Two bevel pinions spin on this shaft, on opposite sides of a differential's centre. All distances are from that centre, along the shaft.

- The pinions' bores are 19 mm and reach from 24 to 45 mm.
- Dished thrust washers lie behind them, at 45 to 46 mm, and need oil too.
- The case holds both ends in 19 mm holes, from 46 to 62 mm; nothing may stand out of them.
- A centre block with a 19 mm hole grips it between 15 and 23 mm.
- A retaining pin with a 6.4 mm shank crosses each end at 55 mm, parallel to the axle.
- Each pinion pushes with up to 40 kN, square to both shaft and axle, in opposite directions at the two ends. The block adds about 25 kN at each side, the same way.
- Splash oil is the only lubrication.

Build rate: 2,000 a year, one in each differential.

The shaft must be hard where the pinions run and tough inside, because it also bends. I turn it from 16MnCr5, carburise it and grind it to 18.94 mm, a 0.06 mm running fit. A pinion's 40 kN on 19 x 21 mm is about 100 MPa.

A round shaft would wipe the oil out of such a loaded bore. So each pinion gets two flats, 0.8 mm deep, on the sides that face along the axle, where no load presses. They run from 22 to 47 mm, from inside the pinion's toe to the thrust washer, so oil can flow the whole way.

At 122 mm long, the shaft ends 1 mm inside the case. A 6.8 mm hole at 55 mm takes each pin and leaves 2.6 mm of metal to the end. It is drilled before hardening. The ends are chamfered by 0.5 mm to enter the bores.

The model, in FreeCAD:

```python
"""Long cross shaft."""

import FreeCAD as App
import Part
from FreeCAD import Vector

EDGE = 0.5  # broken edges
RUN = 0.06  # running fits, off the shaft
SHAFT_HOLE = 19
PIN_CIRCLE = 110
SHAFT_D, SHAFT_L = SHAFT_HOLE - RUN, 122
FLAT_FROM, FLAT_TO, FLAT_DEPTH = 22, 47, 0.8  # oil flats under each pinion, on the two sides that carry no load
PIN_HOLE = 6.8
pins = (1, -1)

shaft = Part.makeCylinder(SHAFT_D / 2, SHAFT_L, Vector(0, 0, -SHAFT_L / 2))
shaft = shaft.makeChamfer(EDGE, [e for e in shaft.Edges if isinstance(e.Curve, Part.Circle)])

pin_holes = [
    Part.makeCylinder(PIN_HOLE / 2, 2 * SHAFT_D, Vector(-SHAFT_D, 0, side * PIN_CIRCLE / 2), Vector(1, 0, 0))
    for side in pins
]

flats = []
for end in pins:
    for side in (1, -1):
        x = side * (SHAFT_D - FLAT_DEPTH)
        z = end * (FLAT_FROM + FLAT_TO) / 2
        width = FLAT_TO - FLAT_FROM
        flat = Part.makeBox(SHAFT_D, 2 * SHAFT_D, width, Vector(x - SHAFT_D / 2, -SHAFT_D, z - width / 2))
        along_y = [e for e in flat.Edges if abs(e.tangentAt(e.FirstParameter).y) > 0.99]
        flats.append(flat.makeFillet(EDGE, along_y))

result = shaft.cut(pin_holes).cut(flats).removeSplitter()
Part.show(result)
```
